This is the sliding lower tube of an exoskeleton's shank, 100 a year, used outdoors; it runs in a 20.2 mm collar inside an upper tube of 21 mm bore, and carries 830 N along its axis and fore-and-aft bending of 48 N m in a step and 76 N m at peak, taken 182 mm above its lower end, the datum for all heights. An ankle plug of 16.3 mm enters 18 mm from below and is secured by a 3 mm cross pin at 12 mm, a 3 mm cable leaves through an 8 mm grommet on the outer side at 30 mm, and a spring plunger with a body of 8 × 19 mm sits fore and aft at 236 mm, its pin locked in the upper tube's 2 mm wall at the rear only. A fixed 3 mm key on the outer side, whose tip is 8.85 mm from the axis, must stop the tube at both ends of a 70 mm travel, at 152 and 222 mm.

Drawn 6061 tube of 20 × 2 mm fits the collar as it comes, so it needs only sawing, boring, drilling and a milled keyway. Its section modulus is 464 mm³, so 48 N m gives 103 MPa and 76 N m gives 164 MPa, against a yield of about 240.

The length is 250 mm, which leaves 14 mm of tube above the plunger's centre. The plunger's body is pressed into both walls and bears on 1.5 mm of each, 8.75 mm from the axis. Its pin takes the load at the rear, 11.5 mm from the axis, so the rear wall bears 830 × (11.5 + 8.75) / 17.5 = 960 N: 960 / (1.5 × 8) = 80 MPa, a third of the yield.

I put the keyway on the outer side, near the neutral axis of the fore-and-aft bending. It is 3.2 mm wide and leaves 0.7 mm of wall, so water and grit don't enter there. Its round ends are the length stops. The cable's hole lies on the same side for the same reason.

The lower end is bored to 16.4 mm for a bonded plug, and the cross pin's holes are 2.98 mm for a press fit that backs up the bond. A jig places the holes. The tube is then tumbled and anodised black.

The model, in build123d:

```python
"""Lower shank tube. Z runs up from the ankle plug, X away from the wearer."""

import math
from build123d import *

LOWER_D = 20
TUBE_WALL = 2
LOWER_L = 250
LEAD_OUT = 30
PLUG_SEAT = 16.4
PLUG_PIN = 12
COLLAR_AT = 297
SETTINGS = range(205, 276, 10)
BUTTON_AT = 14
BUTTON_BODY = 8
KEY_AT = 6
KEY_PIN = 3
KEY_FLOOR = 8.7
PLUG_L = 18
CUT, UP = Mode.SUBTRACT, (Align.CENTER, Align.CENTER, Align.MIN)
PRESSED = {3: 2.98, 4: 3.98, 5: 4.98, 10: 9.98}  # undersize holes, for pins that must sit tight


def sin(a):
    return math.sin(math.radians(a))


def cos(a):
    return math.cos(math.radians(a))


CENTRE = [(0, 0)]


def belt_shape(a, ra, b, rb, mode=Mode.ADD):
    """Two circles and the web between their tangents."""
    way = math.degrees(math.atan2(b[1] - a[1], b[0] - a[0]))
    spread = math.degrees(math.acos((ra - rb) / math.dist(a, b)))
    on = lambda c, r, turn: (c[0] + r * cos(way + turn), c[1] + r * sin(way + turn))
    with BuildLine() as rim:
        ThreePointArc(on(a, ra, spread), on(a, ra, 180), on(a, ra, -spread))
        Line(on(a, ra, -spread), on(b, rb, -spread))
        ThreePointArc(on(b, rb, -spread), on(b, rb, 0), on(b, rb, spread))
        Line(on(b, rb, spread), on(a, ra, spread))
    make_face(rim.edges(), mode=mode)


def bore(points, d, z0, z1, lead=0, on=Plane.XY, mode=CUT):
    """Holes from their mouth at z0 to z1, with a lead-in chamfer or countersink."""
    with Locations(*[on.location * Pos(x, y, z0) * Rot(180 * (z1 < z0), 0, 0) for x, y in points]):
        Cylinder(d / 2, abs(z1 - z0), align=UP, mode=mode)
        if lead:
            Cone(d / 2 + lead, d / 2, lead, align=UP, mode=mode)


def boss(points, d, z0, z1, on=Plane.XY):
    bore(points, d, z0, z1, on=on, mode=Mode.ADD)


def tube(d, z0, z1):
    boss(CENTRE, d, z0, z1)
    bore(CENTRE, d - 2 * TUBE_WALL, z0, z1)


KEYWAY = [top + LOWER_L - COLLAR_AT - KEY_AT for top in (SETTINGS[0], SETTINGS[-1])]

with BuildPart() as part:
    tube(LOWER_D, 0, LOWER_L)
    bore([(0, LEAD_OUT)], 8, 0, LOWER_D, on=Plane.YZ)
    bore(CENTRE, PLUG_SEAT, 0, PLUG_L + 1)
    bore([(0, PLUG_PIN)], PRESSED[3], -LOWER_D, LOWER_D, on=Plane.YZ)
    bore([(0, LOWER_L - BUTTON_AT)], BUTTON_BODY, -LOWER_D, LOWER_D, on=Plane.XZ)
    with BuildSketch(Plane.YZ.offset(KEY_FLOOR)):  # the keyway, whose ends are the stops
        belt_shape((0, KEYWAY[0]), KEY_PIN / 2 + 0.1, (0, KEYWAY[1]), KEY_PIN / 2 + 0.1)
    extrude(amount=TUBE_WALL, dir=(1, 0, 0), mode=CUT)

result = part.part
```
